A row of eight polypropylene PCR tubes needs a clear closure that goes on by thumb and comes off by fingers. Five million are needed a year. The datum is the plane of the tube rims, at mid-row.

- Mouths: eight at 9 mm pitch, 6 mm across at the rim, narrowing through a rounded lead-in to a smooth bore 0.8 mm down. The bore is 5.5 ± 0.04 mm at 1.4 mm down, with 0.5° of draft.
- Rims: 7.1 mm outside diameter.
- End lugs on the tubes: out to 35.75 mm, tops 0.7 mm below the datum.
- Heated lid: flat, 105 °C, 0.5 to 1.5 mm above the datum, pressing 3 to 10 N a tube.
- Fluorescence is read from above through at least 3.5 mm diameter.
- Pressure inside: 1.6 bar at 99 °C.
- Closing: at most 30 N a tube. Opening: at most 15 N.
- Room: 84 × 8.8 mm.

Sealing and height are kept apart: flat discs land on the rims, while a band on each hollow plug seals the bore. The band is 5.62 mm, with limits of 5.58 and 5.64 mm, so every pair keeps 0.04 to 0.18 mm of squeeze. A skirt of about 0.32 mm above it gives, for an estimated 19 N to close at the nominal squeeze of 0.12 mm. The tightest pair takes 19 × 0.18 / 0.12 = 28.5 N. The upper limit is closer than the lower because an even ± 0.04 mm would let the squeeze reach 0.20 mm, and 19 × 0.20 / 0.12 = 32 N is 2 N too much.

Clarified medical polypropylene is clear, cheap and flexible. It is injection moulded, with the plugs wholly in the core half so that no parting line crosses a band. The inner pins withdraw first, and the 3% undercut then flexes off.

The 4 mm windows are 0.5 mm thick and sunk 0.15 mm, clear of the lid. A dimple on each rim takes the gate mark.

Bowed links let the plugs peel singly. With 17 N on the end plug, the tab needs 17 × 4.5 / 9.5 = 8 N. That too is at the nominal squeeze: at 0.18 mm it needs 12 N, which is allowed, but the tab starts to yield at about 11 N and may stay slightly bent. Tabs reaching the full 84 mm would pull more lightly but bend past yield. The grip rib under each tab clears the tube's end lug.

CAD program (build123d, mm):

```python
"""Cap strip. The underside of the discs, which stops on the rims, is at z = 0."""

from math import radians, tan
from build123d import *

COUNT = 8
PITCH = 9  # one column of the ANSI/SLAS 96-well array
END_X = PITCH * (COUNT - 1) / 2
DRAFT = 1
BORE_D = 5.5
CAP_L, CAP_D, CAP_T = 76, 8, 0.9
TAB_W, CORNER_R = 6, 0.4
LINK_D = 5.4
LINK_W = 0.9
RIB_R, RIB_INSET = 0.5, 1.5
RIB_L = 3
RECESS_D = 4.8
RECESS_H = 0.15
WINDOW_D = 4
WINDOW_T = 0.5  # thick enough that the melt crosses it before the disc's rim closes round it
GATE_Y, DIMPLE_D, DIMPLE_H = 3.2, 1, 0.1  # sinks the gate's mark below the heated lid
PLUG_L = 2
PLUG_D, NOSE_D = 5.45, 5.4
HOLLOW_D = 4.85  # leaves a thin skirt, which gives
ROOT_D, ROOT_H = 5.7, 0.3  # flared root, inside the mouth's lead-in
INTERFERENCE = 0.12  # on the diameter, seal band in the bore
BAND_DROP, BAND_H, BAND_RAMP = 1.4, 0.3, 0.5  # near the nose, where the skirt gives most
BAND_D = BORE_D + INTERFERENCE
BAND_LIMITS = BAND_D - 0.04, BAND_D + 0.02  # at 0.04 over, the tightest pair would take more than 30 N to close
RIB_X = CAP_L / 2 - RIB_INSET


def row(count=COUNT):
    """Places along the strip: the tubes, or with one less, the gaps between them."""
    return GridLocations(PITCH, 0, count, 1)


def plug_hollow():
    """The room inside a plug: a drafted skirt that arches over into the window."""
    ceiling = CAP_T - RECESS_H - WINDOW_T
    lean = tan(radians(DRAFT))
    skirt_top = (HOLLOW_D / 2 - (PLUG_L - ROOT_H) * lean, -ROOT_H)
    with BuildPart() as room:
        with BuildSketch(Plane.XZ):
            with BuildLine():
                Polyline((WINDOW_D / 2, ceiling), (0, ceiling), (0, -PLUG_L), (HOLLOW_D / 2, -PLUG_L), skirt_top)
                TangentArc(skirt_top, (WINDOW_D / 2, ceiling), tangent=(-lean, 1))
            make_face()
        revolve(axis=Axis.Z)
    return room.part


hollow = plug_hollow()
band_end = (BAND_D / 2, -BAND_DROP - BAND_H)
with BuildPart() as caps:
    # Paired curved links, discs and end tabs
    with BuildSketch() as plan:
        with row(COUNT - 1):
            SlotOverall(CAP_D, LINK_D, rotation=90)
            SlotOverall(CAP_D - 2 * LINK_W, LINK_D - 2 * LINK_W, rotation=90, mode=Mode.SUBTRACT)
        with row():
            Circle(CAP_D / 2)
        with GridLocations(CAP_L / 2 + END_X, 0, 2, 1):
            Rectangle(CAP_L / 2 - END_X, TAB_W)
        fillet([corner for corner in plan.vertices() if abs(corner.Y) > TAB_W / 4], CORNER_R)
    extrude(amount=CAP_T)
    draft(caps.faces().filter_by(Axis.Z, reverse=True), Plane.XY, DRAFT)
    # Grip rib under each tab
    with BuildSketch():
        SlotOverall(RIB_L, 2 * RIB_R, rotation=90)
        split(bisect_by=Plane.YZ)
    bead = revolve(axis=Axis.Y, mode=Mode.PRIVATE)
    with GridLocations(2 * RIB_X, 0, 2, 1):
        add(bead)
    # Plug with its seal band and rounded nose
    with BuildSketch(Plane.XZ):
        with BuildLine():
            Polyline(
                (NOSE_D / 2, -PLUG_L),
                (0, -PLUG_L),
                (0, 0),
                (ROOT_D / 2, 0),
                (PLUG_D / 2, -ROOT_H),
                (PLUG_D / 2, -BAND_DROP + BAND_RAMP),
                (BAND_D / 2, -BAND_DROP),
                band_end,
            )
            TangentArc(band_end, (NOSE_D / 2, -PLUG_L), tangent=(0, -1))
        make_face()
    plug = revolve(axis=Axis.Z, mode=Mode.PRIVATE)
    with row():
        add(plug)
    # Window, thinned from below and sunk from above
    with row():
        add(hollow, mode=Mode.SUBTRACT)
    with BuildSketch(Plane.XY.offset(CAP_T)):
        with row():
            Circle(RECESS_D / 2)
    extrude(amount=-RECESS_H, taper=45, mode=Mode.SUBTRACT)
    # Gate dimples
    with BuildSketch(Plane.XY.offset(CAP_T)):
        with Locations((0, GATE_Y)), row():
            Circle(DIMPLE_D / 2)
    extrude(amount=-DIMPLE_H, taper=45, mode=Mode.SUBTRACT)

result = caps.part
```
